Switches on the outside of an air cylinder must see where its piston is. This part carries the magnet, 5 mm in diameter and 4 mm long, back from the piston to where the switches are.

Measured rearward from the seat on the piston's back face:
- an M6 thread in the piston, 10.5 mm deep, forward of the seat;
- the magnet from 52 to 56 mm;
- a return spring round the part, 17.2 mm inside;
- from about 27 mm on, or 17 mm with the piston drawn back, a cavity of 13 mm, through which the cylinder's air must pass;
- at assembly, the open end of the cylinder at 34 mm.

The part also has to hold the piston still, by an 8 mm spanner, while a screw in the piston's front end is tightened to 2.4 N m. In service it moves 10 mm at 300 mm/s and stops hard. 500 a year.

A steel stem would draw the field away from the switches, so this one is 6061-T6. It is turned from bar, then the flats are milled.

The body is 10 mm in diameter, which leaves 1.5 mm all round in the cavity for air. It is 56 mm long, with a pocket of 5.1 mm by 4 mm in the end: the magnet sits flush, with 0.1 mm for adhesive.

Two flats, 8 mm across and 12 mm long, are at the rear. They start 44 mm from the seat, 10 mm outside the open cylinder, where a spanner reaches them. The screw's torque turns the piston further onto the stem's thread, so it does not loosen this joint.

The M6 thread reaches 9 mm into the piston. A 2 mm relief next to the shoulder lets the shoulder seat fully. Thread locker holds the joint against the blows at the ends of the stroke.

The part in CadQuery (millimetres):

```python
"""Magnet stem: x = 0 is its shoulder, on the piston's seat. x points forward, so all that lies rearward of the seat has a negative x."""

import cadquery as cq

EDGE, BREAK = 0.5, 0.3  # lead-in at bores and shaft ends; a broken edge
STEM_THREAD = 6
STEM_THREAD_L = 9
STEM_RELIEF_D = 4.4
STEM_RELIEF_W = 2
STEM_D, STEM_L = 10, 56
STEM_AF, STEM_FLATS_L = 8, 12  # these flats stand out of the open cylinder, and hold the piston while its screw is turned
MAGNET_D, MAGNET_L, GLUE_GAP = 5, 4, 0.1  # 8 mT at the switches, and 1.6 mT at most from 5.5 mm away: a 2.8 mT switch closes once


stem, thread, pocket = STEM_D / 2, STEM_THREAD / 2, (MAGNET_D + GLUE_GAP) / 2
magnet_stem = (
    cq.Workplane("XY")
    .polyline([
        (STEM_THREAD_L, 0), (STEM_THREAD_L, thread - EDGE), (STEM_THREAD_L - EDGE, thread), (STEM_RELIEF_W, thread), (STEM_RELIEF_W, STEM_RELIEF_D / 2),
        (0, STEM_RELIEF_D / 2), (0, stem - BREAK), (-BREAK, stem), (-STEM_L + BREAK, stem), (-STEM_L, stem - BREAK),
        (-STEM_L, pocket + BREAK), (-STEM_L + BREAK, pocket), (-STEM_L + MAGNET_L, pocket), (-STEM_L + MAGNET_L, 0)])
    .close()
    .revolve(360, (0, 0, 0), (1, 0, 0))
)
flats = (  # spanner flats
    cq.Workplane("YZ", origin=(-STEM_L, 0, 0))
    .rarray(1, STEM_AF + STEM_D, 1, 2)
    .rect(STEM_D, STEM_D)
    .extrude(STEM_FLATS_L)
)

result = magnet_stem.cut(flats)
```
